Something has to keep a toy car's driven wheel from walking off its shaft, and still let an adult remove it.
- Shaft end: 5.4 mm round with two flats 3.7 mm apart. A 1.7 mm pilot hole runs 9 mm deep along its axis.
- That pilot takes a 2.2 mm self-tapping screw, 9.5 mm long under a 4.2 mm head.
- Wheel: wooden, with its outer face flush with the shaft's end. Its nearest decorative hole begins 9.6 mm from the axis and should stay visible.
- The wheel must not be drawn inward as the screw tightens, because it runs only 1 mm from the body.
- The torque goes through the shaft's flats, not through this piece.
- Indoor use, small screwdriver, two per car and 4,000 a year.

A plain disc does this job, laser-cut from 3 mm MDF. It bears on the end of the shaft, so the screw clamps it there and cannot pull the wheel toward the body. The wheel is held by glue on the disc's inner face, and comes off with it when the screw is undone.

At 16 mm across it gives about 180 mm² of glue area round the bore, and its edge stops 1.6 mm short of the wheel's holes.

The centre hole is 2.4 mm, so the 2.2 mm thread passes freely and bites only in the shaft. With 3 mm of cap under the head, 6.5 mm of screw enters the 9 mm pilot and cannot bottom. The head bears on a narrow ring of wood, so the screw is driven until the cap seats and no further.

CAD program (build123d, mm):

```python
"""Hub cap."""

from build123d import *

SHEET = 3
CAP_D, SCREW_HOLE_D = 16, 2.4

with BuildPart() as cap:
    with BuildSketch():
        Circle(CAP_D / 2)
        Circle(SCREW_HOLE_D / 2, mode=Mode.SUBTRACT)
    extrude(amount=SHEET)

result = cap.part
```
